Outer half of a toy puppy's right front thigh, with a shin that a child swings by hand.

Datum: the shoulder axis, as (toward tail, up); depth is measured outward from the puppy's middle. In mm.
- The inner half meets it at depth 40, and at depth 49 round the shoulder axis. An M2 screw on that axis holds the leg to its shaft.
- Knee axis at (4, −28). The shin's barrel is 20 across, from depth 39.4 to 50.6, with a 4.7 bore. An O-ring pushes it outward.
- The shin swings 30°. Its stop tongue is 6 wide and reaches 15 from the knee axis.
- Inboard of the barrel, the inner half takes a 2 mm tapping screw on the knee axis.
- A trim disc, 15.4 across, with two 1.9 pegs 10 apart and an 8.2 × 2.2 slot between them, covers the knee.
- A trim cap is glued over the crown. Its two 2.2 pegs lie in the seam and point down, with their tips at (−6, 14.5) and (1, 14.5).
- The shoulder clutch slips at 0.45 N m. At the paw, 71 from the shoulder and 46 from the knee, that is 6.4 N.
- Stay within depth 62.

100,000 a year.

This half carries the knee's pivot and its stops, so I make both part of the shell: one injection moulding in white ABS, 1.5 mm walls.

The pivot is a 4.2 mm pin moulded on the outer cheek. It passes through the barrel to depth 37.1, where the inner half supports its tip and the tapping screw enters it. No loose axle is needed.

The O-ring pushes the barrel against a raised ring, 12.4 to 14.4 mm across, at depth 50.6. The ring bears the barrel evenly round the pin, so the friction has a known radius.

Two ribs, 1.6 mm thick, stand 13.2 mm from the knee axis, and the tongue swings between their ends. The clutch load gives 6.4 N × 46 / 13.2 = 22 N on a rib, which ties into the side wall. A child who holds the thigh itself bypasses the clutch: a hard push of 50 N at the paw then gives 50 × 46 / 13.2 = 174 N. The tongue meets the rib over 1.6 × 5.6 mm, so that is 19 MPa, about half the yield stress of ABS.

At the shoulder, a tube presses on the inner half, and a well sinks the shaft screw's head. A raised bar and two holes locate the trim disc. Two half-round seats in the seam, 2.3 mm across, take the trim cap's pegs.

The part in build123d (millimetres):

```python
"""Right thigh outer. Drawn as the left one about the shoulder axis: x toward the tail, y up, z the depth.
The last line mirrors it, so that the right one's depth runs along -z."""

import math
from bisect import bisect
from functools import cache
from itertools import accumulate
from build123d import *

DRAFT = 1.2  # shells, degrees
CORE_DRAFT = 0.6  # bosses, ribs and wells
SHUT_DRAFT = 3.5  # where the halves of a mould shut on each other
LEG_WALL = 1.5
LEG_COVE = 0.75
LIP = 1.2  # height of the tongue along a seam
RELIEF = 0.45  # depth of the moulded panel lines
FAR = 80  # reaches through any wall
SMALL_SCREW = (2, 1.6, 4.2, 4.3)
SPIGOT, SEAT = 1, 1.5  # a boss enters its mate by SPIGOT; SEAT lies under the head
PILOT = 7.2
KNEE = (4, -28)  # from the shoulder
KNEE_RANGE = 30
THIGH = [(*row, row[-1]) for row in [
    (-34, 1, 7, 3, 3, 4), (-34, 0, 9, 5, 11, 4), (-30, -5, 13, 5, 14, 4), (-22, -7, 17, 6, 15.5, 3.6), (-15, -16, 22, 12, 15, 3),
    (-1.5, -21, 22, 22, 16, 2.8), (11, -16, 18, 22, 10.5, 2.8), (18, -6, 8, 17, 4, 2.8), (18, -1, 4, 3, 3, 2.8)]]
THIGH_SEAM = 40
THIGH_FACE = 33
SHIN_SEAM = 45
FORK, BARREL, BARREL_D, CHEEK_FLARE = (39.2, 50.65), 5.6, 20, (23.2, 18.6)
KNEE_JOINT = 37.1
KNEE_THRUST = (12.4, 14.4)  # bore and outside of the thrust ring in the outer cheek, behind the disc
KNEE_TONGUE, KNEE_RIB = (6, 15), (13.2, 1.6)  # the stop: width and reach of the shin's tongue; radius and thickness of the thigh's ribs
DISC_T = 1.3
DISC_SEAT = 55.6
DISC_BAR = (8, 2)
DISC_PEGS = 5
DISC_TURN = 8
INNER_CHEEK = 33.6
FORE_STRIPE = [(13.5, 5), (16.6, -5), (11.4, -15)]
STRIPE_W = 1.6
CROWN_JOINT = 50.5  # the screw on the axis of each leg
LEG_SOCKET = 47.5  # floor of the inner half's square socket, which takes the shaft
PATCH_PEGS = (-6, 1)
PATCH_PEG = 2.2


def polar(at, r, angle):
    return at[0] + r * math.cos(math.radians(angle)), at[1] + r * math.sin(math.radians(angle))


def slope(degrees):
    return math.tan(math.radians(degrees))


def post(at, d, z0, z1, grow=0.0):
    on, high = Plane((*at[:2], z0), x_dir=(1, 0, 0), z_dir=(0, 0, z1 - z0)), abs(z1 - z0)
    return Solid.make_cone(d / 2, d / 2 + high * slope(grow), high, on) if grow else Solid.make_cylinder(d / 2, high, on)


def facets(low, high):
    """The solid between two polygons."""
    sides = [(low[k - 1], low[k], high[k], high[k - 1]) for k in range(len(low))]
    return Solid(Shell([Face(Wire.make_polygon(corners)) for corners in (low, high, *sides)])).fix()


def widened(points, by):
    """An outline, given anticlockwise, moved outward."""
    moved = []
    for before, here, after in zip([points[-1], *points], points, [*points[1:], points[0]]):
        a, b = (Vector(here) - Vector(before)).normalized(), (Vector(after) - Vector(here)).normalized()
        moved.append(tuple(Vector(here) + Vector((a + b).Y, -(a + b).X) * (by / (1 + a.dot(b))))[:2])
    return moved


def prism(points, z0, z1, grow=0.0):
    return facets([(*p, z0) for p in points], [(*p, z1) for p in widened(points, abs(z1 - z0) * slope(grow))])


def block(x0, x1, y0, y1, z0, z1, grow=0.0):
    (x0, x1), (y0, y1) = sorted((x0, x1)), sorted((y0, y1))
    return prism([(x0, y0), (x1, y0), (x1, y1), (x0, y1)], z0, z1, grow)


def stripe(points, wide, z0, z1):
    """A band along the arc through three points."""
    with BuildPart() as band:
        with BuildSketch(Plane.XY.offset(z0)):
            SlotArc(Edge.make_three_point_arc(*points), wide)
        extrude(amount=z1 - z0)
    return band.part


def past(z, way):
    """All that lies beyond z."""
    return block(-200, 200, -200, 200, z, z + way * 200)


def edges_at(shape, z):
    """The edges that lie in one level."""
    return [edge for edge in shape.edges() if all(abs((edge @ t).Z - z) < 0.001 for t in (0, 0.3, 0.7))]


def coved(room, z, radius):
    """A hollow with a fillet round its floor at z."""
    return room.fillet(radius, edges_at(room, z)) if radius else room


def turned(profile, arc=360):
    """A polygon of (radius, z) turned about z."""
    return Solid.revolve(Face(Wire.make_polygon([(r, 0, z) for r, z in profile])), arc, Axis.Z)


def steered(rows, sections):
    """Sections at even steps along the smooth curves that the rows steer."""
    spans, fine = len(rows) - 3, []
    knots = [0] * 3 + list(range(spans + 1)) + [spans] * 3
    for step in range(401):
        u = spans * step / 400
        first = min(int(u), spans - 1)
        blend = rows[first:first + 4]
        for level in (1, 2, 3):
            shares = [(u - knots[first + k + level]) / (knots[first + k + 4] - knots[first + k + level]) for k in range(4 - level)]
            blend = [[p + (q - p) * share for p, q in zip(a, b)] for share, a, b in zip(shares, blend, blend[1:])]
        fine.append(blend[0])
    run = [0, *accumulate(math.hypot(b[0] - a[0], max(abs(q - p) for p, q in zip(a[1:5], b[1:5]))) for a, b in zip(fine, fine[1:]))]
    for k in range(sections):
        i = min(bisect(run, here := run[-1] * k / (sections - 1)) - 1, 399)
        rate = [q - p for p, q in zip(fine[i], fine[i + 1])]
        yield [p + r * (here - run[i]) / (run[i + 1] - run[i]) for p, r in zip(fine[i], rate)], rate


def shrunk(row, rate, inset):
    """The section that lies inset under the skin."""
    normals = [Vector(-out * r, rate[0]).normalized() for out, r in zip((-1, 1, 1, 1), rate[1:5])]
    along = inset * sum(n.X for n in normals) / 4
    across = [(inset - along * n.X) / max(n.Y, 0.3) for n in normals]
    return [row[0] - along, row[1] + across[0], row[2] - across[1], row[3] - across[2], row[4] - across[3], *row[5:]]


def arch(row, half, leans, place, beyond):
    """One side of a section, drafted from the seam by leans, along and across; beyond carries it on past the seam."""
    t, a0, a1 = row[:3]
    reach, power = (row[4], row[6]) if half > 0 else (row[3], row[5])
    wide, (along, lean) = (a1 - a0) / 2, leans
    rise = [math.sin(k * math.pi / 400) ** (2 / power) if 0 < k < 400 else 0 for k in range(401)]
    fine = [Vector((wide - lean * reach * r) * math.copysign(abs(c := math.cos(k * math.pi / 400)) ** (2 / power), c), reach * r) for k, r in enumerate(rise)]
    run = [0, *accumulate((b - a).length for a, b in zip(fine, fine[1:]))]
    step = run[-1] / 12
    spots = [(bisect(run, step * k) - 1, step * k) for k in range(1, 12)]
    points = [fine[0], *(fine[i] + (fine[i + 1] - fine[i]) * ((s - run[i]) / (run[i + 1] - run[i])) for i, s in spots), fine[-1]]
    if beyond:
        down = max(step, LIP + 0.4)
        points = [Vector(wide + lean * down, -down), *points, Vector(-wide - lean * down, -down)]
    ways = [(place(-along * way, -lean, way * half) - place(0, 0, 0)) * step for way in (1, -1)]
    return Edge.make_spline([place(t - along * p.Y, a0 + wide + p.X, half * p.Y) for p in points], ways, parameters=list(range(len(points))), scale=False)


def skin(rows, inset=0.0, half=0, seam=0.0, upright=True, sections=30):
    """The smooth solid that the rows steer, inset under its surface; with half, that side of the seam and a little more."""
    place = lambda t, a, b: Vector(a, t, seam + b) if upright else Vector(t, a, seam + b)
    wires = []
    for k, (row, rate) in enumerate(steered(rows, sections)):
        outward = Vector((rate[1] - rate[2]) / 2, rate[0]).normalized()
        leans = (slope(DRAFT) * outward.X * bool(half or 0 < k < sections - 1), slope(DRAFT) * outward.Y)
        edges = [arch(shrunk(row, rate, inset), side, leans, place, bool(half)) for side in ([half] if half else [1, -1])]
        wires.append(Wire(edges + [Edge.make_line(edges[0] @ 1, edges[0] @ 0)] * bool(half)))
    return Solid.make_loft(wires)


def hollow(form, wall, half, seam, inside=(), lip=0):
    """One half shell of a form, with bosses and ribs that end on its wall. lip: 1 a tongue along the seam, -1 its groove."""
    tongue = LIP * (lip > 0)
    with BuildPart() as shell:
        add(form(0, half))
        add(past(seam, -half), mode=Mode.SUBTRACT)
        if lip > 0:
            add(form(wall / 2 + 0.1, half) & block(-200, 200, -200, 200, seam, seam - half * LIP))
        if lip < 0:
            add((form(wall / 2 - 0.05, half) - past(seam + half * (LIP + 0.2), half)).cut(*inside), mode=Mode.SUBTRACT)
        add(form(wall, half).cut(*inside), mode=Mode.SUBTRACT)
        if proud := [s for s in inside if (s.bounding_box().min.Z < seam - tongue - 0.01 if half > 0 else s.bounding_box().max.Z > seam + tongue + 0.01)]:
            add([s & past(seam - half * tongue, -half) for s in proud])
    return shell.part


def pilot(at, screw, z, way, deep=PILOT):
    return Pos(*at[:2], z) * Rot(0, 90 - 90 * way, 0) * turned([(0, -0.1), (screw[1] / 2 + 0.4, -0.1), (screw[1] / 2 + 0.03, 0.3),
                                                                (screw[1] / 2 + 0.03 - deep * slope(CORE_DRAFT), deep), (0, deep)])


def tube(at, screw, z, way):
    return post(at, screw[3] + 2.3, z - way * SPIGOT, z + way * FAR, CORE_DRAFT)


def well(at, screw, z, way):
    return [post(at, screw[2] + 0.25, z, z - way * (SPIGOT + 0.1)), post(at, screw[0] + 0.3, z - way, z + way * (SEAT + 1)),
            post(at, screw[3], z + way * SEAT, z + way * FAR, CORE_DRAFT)]


def sided(shape, seam, half):
    """A feature drawn upward from z = 0, set on that side of the seam."""
    return Pos(0, 0, seam) * (shape if half > 0 else shape.mirror(Plane.XY))


def cheek(at, reach, inset):
    """The round boss of a knee."""
    big, small = (d / 2 - inset for d in CHEEK_FLARE)
    return Pos(*at) * turned([(0, -2), (big + 0.05, -2), (big - 0.25, reach - 4 - inset / 3), (small + 0.3 * inset, reach - inset), (0, reach - inset)])


def disc_bar(at):
    with BuildPart() as bar:
        with BuildSketch(Plane.XY.offset(DISC_SEAT - 0.3)):
            with Locations(at):
                SlotOverall(*DISC_BAR, rotation=DISC_TURN)
        extrude(amount=DISC_T + 0.3)
    return bar.part


def disc_holes(at):
    return [post(polar(at, DISC_PEGS, DISC_TURN + angle), 2, DISC_SEAT - 2.6, DISC_SEAT + 1) for angle in (90, 270)]


def patch_pegs(seam, d):
    return [Pos(x, 0, seam) * Rot(-90, 0, 0) * post((0, 0), d, 14.5, 25, CORE_DRAFT) for x in PATCH_PEGS]


@cache
def thigh_form(inset, half):
    reach = DISC_SEAT - THIGH_SEAM if half > 0 else THIGH_SEAM - INNER_CHEEK
    cove = LEG_COVE * (inset == LEG_WALL and half < 0)
    bulb = coved(skin(THIGH, inset, half, THIGH_SEAM) - past(THIGH_FACE + inset, -1), THIGH_FACE + inset, cove)
    return bulb + sided(coved(cheek(KNEE, reach, inset), reach - inset, cove), THIGH_SEAM, half)


def fork(half):
    """The gap between the cheeks, in which the shin's barrel turns."""
    floor, mouth = FORK[half > 0], THIGH_SEAM - half * 3
    return [block(-20, 30, -50, KNEE[1] + 0.8, mouth, floor, -SHUT_DRAFT), post(KNEE, BARREL_D + 0.6, floor, mouth, CORE_DRAFT)]


def knee_stops():
    """Two ribs from the thigh's walls; the shin's tongue swings between their ends"""
    (radius, thick), side = KNEE_RIB, KNEE_TONGUE[0] / 2 + 0.02
    return [Pos(*KNEE) * Rot(0, 0, -way * KNEE_RANGE / 2) * block(way * side, way * 30, radius - thick / 2, radius + thick / 2, SHIN_SEAM, FAR, CORE_DRAFT) for way in (1, -1)]


def knee_thrust():
    """The O-ring presses the shin's barrel onto this ring, which bears it all round the pin"""
    (bore, outside), face = KNEE_THRUST, SHIN_SEAM + BARREL
    return post(KNEE, outside, face, DISC_SEAT - 1, CORE_DRAFT) - post(KNEE, bore, face, DISC_SEAT, -CORE_DRAFT)


@cache
def make_left_thigh_outer():
    with BuildPart() as thigh:
        add(hollow(thigh_form, LEG_WALL, 1, THIGH_SEAM, [tube((0, 0), SMALL_SCREW, LEG_SOCKET + SEAT + SPIGOT, 1), *knee_stops()]))
        add(stripe(FORE_STRIPE, STRIPE_W, THIGH_SEAM + 2, FAR) - thigh_form(RELIEF, 1), mode=Mode.SUBTRACT)
        add(fork(1) + patch_pegs(THIGH_SEAM, PATCH_PEG + 0.1), mode=Mode.SUBTRACT)
        add([post(KNEE, SMALL_SCREW[2], KNEE_JOINT, DISC_SEAT - 1, CORE_DRAFT), knee_thrust(), disc_bar(KNEE)])
        add([pilot(KNEE, SMALL_SCREW, KNEE_JOINT, 1), *disc_holes(KNEE), *well((0, 0), SMALL_SCREW, CROWN_JOINT - 0.5, 1)[1:]], mode=Mode.SUBTRACT)
    return thigh.part


result = mirror(make_left_thigh_outer(), Plane.XY)
```
